Two M8 cap screws clamp a height-adjustable cutting head to an upright steel plate, 47 mm wide and 8 mm thick. They run in two upright slots, 8.5 mm wide and 26 mm apart, and each pulls with about 15 kN. This part lies between the 13 mm screw heads and the slots, so that the heads neither dent the plate nor tip. The screws are 22 mm long and need 8 mm in the nut behind the plate. The setting is changed often, in grit; 40 pieces a year.

Over an 8.5 mm slot a 13 mm head keeps only about 31 mm² of contact. At 15 kN that is nearly 490 MPa, and mild steel would dent and hold the setting in the dent.

One plate under both heads solves it. I make it 47 mm wide, like the plate behind, and 28 mm high. Less the slots, it bears on 47 x 28 − 2 x 8.5 x 28 = 840 mm², or 36 MPa on average for both screws. It also keeps the two screws together as they slide.

The screw length leaves 22 − 8 − 8 = 6 mm for its thickness. The outline is flat with two 8.5 mm holes, so it is laser-cut from S235 sheet, needs no machining, and is painted.

The model, in CadQuery:

```python
"""Head pad."""

import cadquery as cq

HEAD_PLATE_W = 47
SLOT_W = 8.5
HEAD_SLOTS = 26
HEAD_PAD = (HEAD_PLATE_W, 28, 6)
HEAD_PAD_HOLES = [(side * HEAD_SLOTS / 2, 0) for side in (-1, 1)]
width = HEAD_PAD[0]
low = -HEAD_PAD[1] / 2
high = HEAD_PAD[1] / 2
thick = HEAD_PAD[2]
holes = HEAD_PAD_HOLES
hole = SLOT_W

plate = (
    cq.Workplane("XY")
    .center(0, (low + high) / 2)
    .rect(width, high - low)
    .extrude(thick)
    .edges("|Z")
    .fillet(1)
)
plate = plate.cut(
    cq.Workplane("XY").pushPoints(holes).circle(hole / 2).extrude(thick)
)

result = plate
```
